Design the cap that closes the outer bearing bore of a gear cover on a robot's base. The cover's flat seat is 128 mm across, with a 62 mm bore and three M5 threads, 10 deep, on a 100 mm circle. Measured outward from the seat, the bearing's fixed outer ring ends at -4 mm, a turning 52 mm locknut reaches +5 and the shaft's end +7. Nothing may stand more than 35 mm out. The cap carries no bearing load, but it keeps splashed gear oil in and daily hose water out, and it is the outermost point of a domed surface that is wiped by hand. Yearly need: 400.

Everything here is round, so I turn the cap from 6061 bar, drill it for its screws and paint it.

A spigot 61.96 mm across and 3 long centres it in the bore. It stops 1 mm short of the bearing's outer ring, so the cap never loads the bearing. Inside, a 55 mm recess clears the locknut by 1.5 mm all round and runs to 18 mm beyond the seat, 11 past the shaft's end.

The joint is metal to metal, with a 70 x 2.5 O-ring in a face groove between the bore and the screws. That keeps oil and water apart without relying on how hard three screws pull.

The outside starts 122 mm across and falls away in cones to a 28 mm flat, 30 mm above the seat, so water runs off. The screw heads bear 5 mm above the seat in counterbores and don't stand out of the slope.

CAD program (OpenSCAD, mm):

```openscad
// Pinion cap. The cover's seat lies at z = 208, and +z points outward.

$fn = 180;
eps = 0.2;

SLIP = 0.04;
CLEAR = 5.5;  // M5 clearance hole
SINK = 10;    // M5 cap screw head
DOME_TOP = 208;
CAP_TOP = 238;

CAP_CIRCLE = 100;
CAP_SEAT = 213;
DOME_BORE = 62;
CAP_O_RING = [70, 2.5];  // inside diameter, cord
GROOVE_WIDTH = 3.4;

chamfer = 0.5;
spigot_r = (DOME_BORE - SLIP) / 2;
spigot_end = DOME_TOP - 3;
flange_r = 122 / 2;
inside_r = 55 / 2;
inside_top = 226;

// The (radius, z) outline of the turned piece, with its square outside corners chamfered.
module half_section() {
    polygon([
        [inside_r + chamfer, spigot_end],
        [spigot_r - chamfer, spigot_end],
        [spigot_r, spigot_end + chamfer],
        [spigot_r, DOME_TOP],
        [flange_r - chamfer, DOME_TOP],
        [flange_r, DOME_TOP + chamfer],
        [flange_r, 212],
        [106 / 2, 220],
        [84 / 2, 225],
        [70 / 2, 231],
        [52 / 2, 235.5],
        [28 / 2, CAP_TOP],
        [0, CAP_TOP],
        [0, inside_top],
        [inside_r, inside_top],
        [inside_r, spigot_end + chamfer]
    ]);
}

module o_ring_groove(inside, cord) {
    translate([0, 0, DOME_TOP])
        rotate_extrude()
            translate([(inside + cord - GROOVE_WIDTH) / 2, -eps])
                square([GROOVE_WIDTH, 0.75 * cord + eps]);
}

// Counterbore and clearance hole for a cap screw whose head bears at CAP_SEAT.
module sunk() {
    translate([0, 0, CAP_SEAT])
        cylinder(d = SINK, h = 13);
    translate([0, 0, DOME_TOP - eps])
        cylinder(d = CLEAR, h = CAP_SEAT - DOME_TOP + 2 * eps);
}

difference() {
    rotate_extrude() half_section();

    o_ring_groove(CAP_O_RING[0], CAP_O_RING[1]);

    // screws
    for (angle = [90, 210, 330])
        rotate([0, 0, angle])
            translate([CAP_CIRCLE / 2, 0, 0])
                sunk();
}
```
